- Open food tray of a serving robot, used at two levels.
- Datum: middle of the tray, on top of the plate that supports it; x rearward, z up.
- Support: a steel plate 3 mm thick, 180 mm long and 312 wide. It reaches from x = -93 to 87 at the lower level, and from -40 to 140 at the upper. Tapping screws, 3.5 mm, come up through it at (-21.6, ±140) and (68.5, ±140).
- Pillars stand at y = ±190. The robot's outline reaches from x = -247 to 233.
- Usable surface: at least 400 x 330 mm, corners may be rounded, under a loose non-slip mat 2 mm thick.
- Load: 10 kg, at worst all on the front half.
- Dishes must not slide off when the robot brakes. Wiped with detergent.
- 4,000 a year.

The upper level decides the structure, because there the tray overhangs its plate by 187 mm in front. About 81 N of the load can lie on that part. A plain 3 mm floor would sag about 33 mm at its front edge. Nine ribs along the tray, 10 mm deep, and skirts along its sides bring the tray's own sag down to about 2 mm, with a stress near 6 MPa.

Ribs, bosses and rim come out of one injection mould. PC-ABS is tough enough for dropped crockery. The ribs are 1.8 mm thick under a 3 mm floor, so that they don't leave sink marks on top.

The tray is 454 x 378 mm and just fits between the pillars. Its floor is sunk for the mat, and lips along all four sides stand 7 mm above the mat to stop dishes. They run on round the corners at their full 7 mm. Lips that ended short of the corners would leave an opening about 80 mm wide at each, with a rim only 1 mm above the mat, and a cup or glass with a narrower foot could slide off there when the robot brakes. Four bosses take the screws from below, so the top has no holes.

The part in CadQuery (millimetres):

```python
"""Tray. Its z = 0 is 6 below the top of the lips, 16 above the brief's datum.

TRAY_X, TRAY_ZS, front_x and support_at are in the robot's frame: x from its middle, 7 in front of the tray's, and z from the ground.
"""

import math
import cadquery as cq

WALL = 3  # the tray's floor
GAP = 0.5  # draft of the screw holes, in degrees
DRAFT = 0.6
FAR = 300  # beyond the tray on every side
LEAN = 11
PILLAR_X = -140
TRAY_PLAN, TRAY_X, TRAY_ZS = (227, 189, 72, 20000, 1100), 7, (610, 878)
TRAY_EDGE, TRAY_DEEP, TRAY_LIP, MAT_T = 8, 16, 6, 2
TRAY_SKIRT, TRAY_SKIRT_SLANT, TRAY_RELIEF, TRAY_RELIEF_H = 110, 9, 39, 2
RIB_YS, RIB_XS, RIB_T = range(-140, 141, 35), (-120, 130), 1.8
TUBE_U = 33
SUPPORT_DROP = 24


def slope(degrees):
    return math.tan(math.radians(degrees))


def front_x(z):
    """The pillar's front edge at height z."""
    return PILLAR_X + z * slope(LEAN)


def corner_centre(plan):
    """The centre of the corner arc that is tangent to the side arc and the end arc."""
    a, b, r, side_r, end_r = plan
    side, end = cq.Vector(0, b - side_r), cq.Vector(a - end_r, 0)
    way, apart = (end - side).normalized(), (end - side).Length
    along = ((side_r - r) ** 2 - (end_r - r) ** 2 + apart ** 2) / (2 * apart)
    return side + way * along + cq.Vector(way.y, -way.x) * math.sqrt((side_r - r) ** 2 - along ** 2)


def plan_wire(plan, z, inset=0):
    """A plan of eight tangent arcs at height z, drawn in by inset."""
    centre = corner_centre(plan)
    a, b, r, side_r, end_r = (size - inset for size in plan)
    to_p = (centre - cq.Vector(0, b - side_r)).normalized()
    to_q = (centre - cq.Vector(a - end_r, 0)).normalized()
    p, q = centre + to_p * r, centre + to_q * r
    m = centre + (to_p + to_q).normalized() * r  # the middle of the corner arc
    return (
        cq.Workplane("XY", origin=(0, 0, z))
        .moveTo(q.x, -q.y)
        .threePointArc((a, 0), (q.x, q.y))
        .threePointArc((m.x, m.y), (p.x, p.y))
        .threePointArc((0, b), (-p.x, p.y))
        .threePointArc((-m.x, m.y), (-q.x, q.y))
        .threePointArc((-a, 0), (-q.x, -q.y))
        .threePointArc((-m.x, -m.y), (-p.x, -p.y))
        .threePointArc((0, -b), (p.x, -p.y))
        .threePointArc((m.x, -m.y), (q.x, -q.y))
        .close()
        .val()
    )


def drafted(plan, start, end, draft, inset=0):
    """A plan, drawn from z = start to end and narrowing by the draft on the way."""
    ends = (start, inset), (end, inset + abs(end - start) * slope(draft))
    return cq.Workplane(obj=cq.Solid.makeLoft([plan_wire(plan, z, by) for z, by in ends], True))


def peg(d, length, draft=1):
    """A round boss or core pin from z = 0 to length, d across at z = 0, narrowing by the draft."""
    return cq.Workplane(obj=cq.Solid.makeCone(d / 2, d / 2 - length * slope(draft), length))


def support_at(tray_z):
    """The middle of a tray support's top: its screws lie on the steel tube inside the pillar."""
    return cq.Vector(front_x(tray_z - TRAY_DEEP - SUPPORT_DROP) + TUBE_U / math.cos(math.radians(LEAN)), 0, tray_z - TRAY_DEEP)


TRAY_SHIFT = support_at(TRAY_ZS[1]).x - support_at(TRAY_ZS[0]).x
SUPPORT_HOLES = (19, 19 + TRAY_SHIFT)
TRAY_BOSSES = [(support_at(TRAY_ZS[0]).x - TRAY_X + x, y) for x in (-SUPPORT_HOLES[0], SUPPORT_HOLES[1]) for y in (RIB_YS[0], RIB_YS[-1])]
TRAY_FLOOR = -MAT_T - 1


def rib(length, ramp):
    return (
        cq.Workplane("XY", origin=(0, 0, -TRAY_DEEP))
        .rect(length - 2 * ramp, RIB_T - 0.3)
        .workplane(offset=TRAY_DEEP + TRAY_FLOOR - WALL + 0.5)
        .rect(length, RIB_T)
        .loft()
    )


# the lips round it run on through the corners
pan = drafted(TRAY_PLAN, TRAY_LIP + 1, TRAY_FLOOR, 2, 3.6).faces("<Z").edges().fillet(0.6)
form = drafted(TRAY_PLAN, -TRAY_DEEP - 1, TRAY_LIP, 2, -0.3).cut(pan)

# the skirts along its sides
half = [
    (FAR, -FAR / 3),
    (FAR, -TRAY_EDGE),
    (TRAY_SKIRT, -TRAY_EDGE),
    (TRAY_SKIRT - TRAY_SKIRT_SLANT, -TRAY_DEEP),
    (TRAY_RELIEF + TRAY_RELIEF_H, -TRAY_DEEP),
    (TRAY_RELIEF, TRAY_RELIEF_H - TRAY_DEEP),
]
skirts = cq.Workplane("XZ").polyline(half + [(-x, z) for x, z in half[::-1]]).close().extrude(FAR, both=True)

# the room that the core leaves
room = (
    drafted(TRAY_PLAN, -TRAY_DEEP - 1, TRAY_FLOOR - WALL, 2, WALL - 0.5)
    .faces(">Z").edges().fillet(1.5)
    .union(skirts)
)
for y in RIB_YS:
    room = room.cut(rib(2 * TRAY_PLAN[0] - 36, 70).translate((0, y, 0)))
for x in (*RIB_XS, TRAY_BOSSES[0][0], TRAY_BOSSES[-1][0]):
    room = room.cut(rib(2 * TRAY_PLAN[1] - 16, 8).rotate((0, 0, 0), (0, 0, 1), 90).translate((x, 0, 0)))
for x, y in TRAY_BOSSES:
    room = room.cut(peg(6.8, TRAY_DEEP - 5, -DRAFT).translate((x, y, -TRAY_DEEP)))
    room = room.union(peg(2.9, TRAY_DEEP - 4, GAP).translate((x, y, -TRAY_DEEP - 1)))

result = form.cut(room)
```
